A floor robot's washing roller needs a roof that holds everything round it. Origin: floor, under the roller's axis, on the centre line; x forward, y left, z up, mm.
- Roller: 76 across, z 38, y −175 to 167; it leaves to the right.
- Drive plate: y 170; screws x −52 and 36, z 88.
- End cap: y −190; 10 mm latch with a 3 × 20 cross pin (x −18, z 92); 5 mm pegs (−33, 112), (30, 86.5).
- M6 guide screws: (0, ±90), z 104.
- Lift: (−30, −14), (41, −14), z 96; 40 N.
- 25 mm hose: (−47, 0), over a 9 × 16 port (−52, 0).
- Box rail: (−54, −100), (−54, 88), z 93. Its box rises to z 92 in the right rear corner (x under −44, y under −130).
- Scraper: z 81; x −30; y −115, −36, 34, 92.
- Spray tube: x 16, z 88; jets y −150 to 138, pitch 36; clips (27, −96), (27, 84).
- Room: x −64 to 48, z under 128. The robot's round stern, radius 220 about (66, 0), cuts off the right rear corner.
- Detergent; 3,000 yearly.

So many attachments at different heights call for one moulding. PC-ABS is tough enough for a part that staff handle. Its weak spot is the detergent, which can crack it where it stays stressed, round the inserts and the thread-forming screws. Hoods with their screws and inserts in must stand a soak in the robot's detergent before the material is settled.

A roof 3 mm thick lies between z 81 and 84, just over the roller, and a front wall reaches down to z 28. At the right the hood rises to z 126, because the end cap's latch and upper peg need an end face up there.

Bosses above and below the roof hold the screws. The two guide bosses take M6 metal inserts, since their screws keep the whole module in line as it rises and falls. Its weight hangs on the lift's two screws. The hose fits over a moulded spigot, and holes under the jets let the water through to the pile.

Three ribs on the front wall stand about 1.2 mm off the roller. Their ends slope toward the right, so they lead the roller in as it is pushed home.

The main mould opens up and down. The holes in the two ends run sideways, so a side core forms each end.

CAD program (build123d, mm):

```python
"""Mop hood. The origin lies 66 ahead of the roller's axis, so x here is the brief's x less 66."""

import math
from functools import cache
from build123d import *

WALL = 3
DRAFT = 0.75  # degrees, inside
FAR = 400  # a cutter's length, where it runs out of the piece
PILOT_4 = 3.2
BOSS_4 = 9
PILOT_3 = 2.2
BOSS_3 = 7
HOSE_X, HOSE_BORE = -113, 25  # suction hose
MOP_X = -66
MOP_D = 76
MOP_PLATE_Y = 170
HOOD_X0, HOOD_X1, HOOD_Y, HOOD_Z = -127, -19, -190, 84
CROWN_Y, CROWN_X, CROWN_Z, CROWN_HEM = -130, -25, 126, 92  # the hood's tall end; its top stays under z 128, to leave room for the lift
CORNER_X, CORNER_Y = -108, -178  # where the module's rear corner follows the stern
LATCH_X = -84
LATCH_Z = 92
LATCH_STEM = 10
LATCH_PIN = 3
DETENT_H = 0.6
DETENT_W = 1.6
DETENT_X = 2.1
LABEL, LABEL_DEPTH = (-39, 110, 12, 20), 0.5  # x, z, width and height of the shallow field on the hood's end
CROWN_BLEND = 2.5
CAP_PEGS = [(-99, 112), (-36, 86.5)]
SUMP_TABS = (-100, 88)
SUMP_TAB_X = -120
SUMP_TAB_Z = 93
STRAW_X = -118.1
SUMP_PORT = (9, 16)
SCRAPER_SCREWS = [(-96, y) for y in (-115, -36, 34, 92)]
ROLLER_GUIDES, ROLLER_GUIDE_GAP = (-60, 50, 140), 1.5  # ribs that keep the roller in line as it is pushed in
GUIDE_Y = 90
GUIDE_Z = 104
SPRAY_X = -50
SPRAY_CLIP_YS = (-96, 84)
SPRAY_HOLES = range(-150, 140, 36)
SPRAY_Z = HOOD_Z + 4.2
CLIP_REACH = 11
HOOD_PLATE_SCREWS = [(-118, 88), (-30, 88)]
CAM_T = 8
CAM_Y = -18
YOKE_X = -60.5
YOKE_SCREW = 35.5
YOKE_FOOT = 96
YOKE_Y = CAM_Y + CAM_T / 2
YOKE_SCREWS = [(YOKE_X + s * YOKE_SCREW, YOKE_Y) for s in (-1, 1)]


def outline(*corners):
    """A face through corners (u, v) or (u, v, radius)."""
    clockwise = sum(a[0] * b[1] - a[1] * b[0] for a, b in zip(corners, corners[1:] + corners[:1])) < 0
    with BuildSketch() as sketch:
        Polygon(*[c[:2] for c in (corners[::-1] if clockwise else corners)], align=None)
        for u, v, *radius in corners:
            if radius and radius[0]:
                fillet(sketch.vertices().sort_by_distance((u, v, 0))[0], radius[0])
    return sketch.face()


def rounded(u0, u1, v0, v1, r=0):
    return outline((u0, v0, r), (u1, v0, r), (u1, v1, r), (u0, v1, r))


def centred(u, v, width, height, r=0):
    return rounded(u - width / 2, u + width / 2, v - height / 2, v + height / 2, r)


def oblong(u, v, width, height):
    """A slot with round ends."""
    with BuildSketch() as sketch:
        with Locations((u, v)):
            SlotOverall(max(width, height), min(width, height), rotation=90 * (height > width))
    return sketch.face()


def along_z(face, z0, z1, draft=0):
    """The face, drawn in x and y, extruded from z0 to z1; it narrows on the way by the draft."""
    solid = Solid.extrude_taper(face, (0, 0, abs(z1 - z0)), draft) if draft else Solid.extrude(face, (0, 0, abs(z1 - z0)))
    return Pos(0, 0, z0) * (solid if z1 > z0 else solid.mirror(Plane.XY))


def along_y(face, y0=-FAR, y1=FAR, draft=0):
    """The same for a face drawn in x and z."""
    return Plane.XZ * along_z(face, -y0, -y1, draft)


def slab(x0, x1, y0, y1, z0, z1, r=0, draft=0):
    return along_z(rounded(x0, x1, y0, y1, r), z0, z1, draft)


def rod(start, end, d, draft=0):
    """A round pin from start to end; d holds at the start."""
    way = Vector(end) - Vector(start)
    seat = Plane(start, z_dir=way)
    if draft:
        return Solid.make_cone(d / 2, d / 2 - way.length * math.tan(math.radians(draft)), way.length, seat)
    return Solid.make_cylinder(d / 2, way.length, seat)


def peg(x, y, z0, z1, d, draft=0):
    return rod((x, y, z0), (x, y, z1), d, draft)


def both(*solids):
    """The solids and their mirror images on the other flank."""
    return [*solids, *(s.mirror(Plane.XZ) for s in solids)]


def mop_corner(inset, z0, z1):
    """Cuts the module's rear corner back to the curve of the stern."""
    run = (HOOD_X0 - CORNER_X, CORNER_Y - HOOD_Y)
    a, b = [(CORNER_X + k * run[0] + 0.55 * inset, HOOD_Y + k * run[1] + 0.85 * inset) for k in (-0.6, 1.6)]
    return along_z(outline(a, b, (b[0] - 20, a[1] - 20)), z1, z0, DRAFT)


@cache
def hood_room():
    under = HOOD_Z - WALL
    crown = outline((HOOD_X0 + 2.8, under - 5), (HOOD_X0 + 3.4, CROWN_Z - WALL, 13), (CROWN_X - 3.4, CROWN_Z - WALL, 7), (CROWN_X - 3, CROWN_HEM + 2),
                    (HOOD_X1 - 3.6, CROWN_HEM + 2), (HOOD_X1 - 3.3, under - 5))
    with BuildPart() as room:
        add(along_y(crown) & slab(-FAR, FAR, HOOD_Y + 2.6, CROWN_Y + 0.3, under - 5, CROWN_Z, 0, DRAFT))
        add(mop_corner(WALL, under - 6, CROWN_Z + 1), mode=Mode.SUBTRACT)
        ribs = [slab(x - DETENT_W / 2, x + DETENT_W / 2, HOOD_Y, HOOD_Y + 6, under - 5, CROWN_Z, 0, -0.55) for x in (LATCH_X - DETENT_X, LATCH_X + DETENT_X)]
        add([rib - slab(-FAR, FAR, HOOD_Y + 2.6 + DETENT_H, 0, under - 5, CROWN_Z, 0, DRAFT) for rib in ribs], mode=Mode.SUBTRACT)
        add(along_y(outline((-FAR, -20), (-FAR, under), (HOOD_X1 - 3.4, under), (HOOD_X1 - 2.6, 28), (FAR, 28), (FAR, -20))))
        add(slab(-FAR, FAR, -FAR, CROWN_Y - 19, 0, under, 0, DRAFT))
        add(slab(-FAR, CORNER_X + 0.2, -FAR, CROWN_Y + 0.2, under - 2, CROWN_HEM, 0, 1))
        add(slab(SPRAY_X - 5, SPRAY_X + 5, CROWN_Y - 2, CROWN_Y + 3.3, under - 2, SPRAY_Z + 5, 0, DRAFT))  # the spray bar runs on into the crown
    return room.part


def roller_guide(y):
    """A rib on the hood's front wall; it slopes toward the end from which the roller comes."""
    root, tip = HOOD_X1 - 1.5, MOP_X + MOP_D / 2 + ROLLER_GUIDE_GAP
    return along_z(outline((root, y - 5), (root, y + 1.6), (tip - 0.7, y + 1.6), (tip - 0.7, y - 1.2)), HOOD_Z - 2, 28, 0.55)


def hood_end_holes():
    """The latch's keyhole, the holes for the end cap's pegs, and the shallow field beside the cap."""
    y0, y1 = HOOD_Y - 5, HOOD_Y + 5
    return [rod((LATCH_X, y0, LATCH_Z), (LATCH_X, y1, LATCH_Z), LATCH_STEM + 0.4), along_y(centred(LATCH_X, LATCH_Z, 21, LATCH_PIN + 0.6, 1), y0, y1),
            *[rod((x, y0, z), (x, y1, z), 5.2) for x, z in CAP_PEGS], along_y(centred(*LABEL, 1.5), y0, HOOD_Y + LABEL_DEPTH)]


def side_boss(x, z, y0, y1, foot):
    """A boss that lies along y on top of a wall."""
    return along_y(outline((x - 3.7, foot), (x + 3.7, foot), (x + 3.5, z + 3.5, 3), (x - 3.5, z + 3.5, 3)), y0, y1) & slab(-FAR, FAR, *sorted((y1, y0 + math.copysign(FAR, y0))), foot, z + 4, 0, 1)


def side_pilots(screws, y):
    return [rod((x, y, z), (x, y - math.copysign(12, y), z), PILOT_3) for x, z in screws]


under = HOOD_Z - WALL
crown = outline((HOOD_X0 - 0.1, under - 2), (HOOD_X0 + 0.4, CROWN_Z, 16), (CROWN_X - 0.4, CROWN_Z, 10), (CROWN_X, CROWN_HEM + 5),
                (HOOD_X1 - 0.6, CROWN_HEM + 5, 2), (HOOD_X1 - 0.4, under - 2))
low = outline((HOOD_X0, under - 2), (HOOD_X0, HOOD_Z), (HOOD_X1 - 0.4, HOOD_Z, 3), (HOOD_X1 + 0.4, 26), (HOOD_X1 - 20, 26))
clips = [(SPRAY_X + CLIP_REACH, y) for y in SPRAY_CLIP_YS]
with BuildPart() as hood:
    add(along_y(crown, HOOD_Y, 0) & slab(-FAR, FAR, -FAR, CROWN_Y + 3.3, under - 2, CROWN_Z + 1, 0, DRAFT))
    add(mop_corner(0, under - 6, CROWN_Z + 1), mode=Mode.SUBTRACT)
    fillet(hood.edges().filter_by(lambda e: e.bounding_box().min.Z > CROWN_HEM + 8 and e.bounding_box().max.Y < CORNER_Y + 1), CROWN_BLEND)
    add(along_y(low, CROWN_Y - 21, MOP_PLATE_Y))
    add(hood_room(), mode=Mode.SUBTRACT)
    add([peg(HOSE_X, 0, HOOD_Z - 1, HOOD_Z + 16, HOSE_BORE + 0.4, DRAFT), *map(roller_guide, ROLLER_GUIDES)])
    add([peg(HOSE_X, 0, HOOD_Z + 17, HOOD_Z, HOSE_BORE - 4, DRAFT), along_z(oblong(STRAW_X + 0.5, 0, *SUMP_PORT), under, HOOD_Z)], mode=Mode.SUBTRACT)
    add(both(peg(MOP_X, GUIDE_Y, HOOD_Z - 1, GUIDE_Z, 13.5, DRAFT)))
    add(both(peg(MOP_X, GUIDE_Y, GUIDE_Z, GUIDE_Z - 12, 7), peg(MOP_X, GUIDE_Y, GUIDE_Z - 12, HOOD_Z, 7, 2)), mode=Mode.SUBTRACT)  # for M6 inserts
    add([peg(*p, HOOD_Z - 1, YOKE_FOOT, BOSS_3 + 0.4, 1) for p in YOKE_SCREWS])
    add([peg(*p, HOOD_Z, YOKE_FOOT, PILOT_3) for p in YOKE_SCREWS], mode=Mode.SUBTRACT)
    add([peg(*p, under + 1, under - 9, BOSS_4, 1) for p in clips])
    add([peg(*p, under - 9, HOOD_Z, PILOT_4) for p in clips], mode=Mode.SUBTRACT)
    add([side_boss(x, z, MOP_PLATE_Y, MOP_PLATE_Y - 14, HOOD_Z - 1) for x, z in HOOD_PLATE_SCREWS])
    bosses = [(SUMP_TAB_X, y) for y in SUMP_TABS] + SCRAPER_SCREWS
    add([peg(*p, HOOD_Z - 1, SUMP_TAB_Z, BOSS_3 + 0.3, 1) for p in bosses])
    add([peg(*p, SUMP_TAB_Z, under, PILOT_3 + 0.35, 0.55) for p in bosses], mode=Mode.SUBTRACT)
    add([peg(SPRAY_X, y, under, HOOD_Z, 5) for y in SPRAY_HOLES if y > CROWN_Y], mode=Mode.SUBTRACT)
    add(hood_end_holes() + side_pilots(HOOD_PLATE_SCREWS, MOP_PLATE_Y), mode=Mode.SUBTRACT)

result = hood.part
```
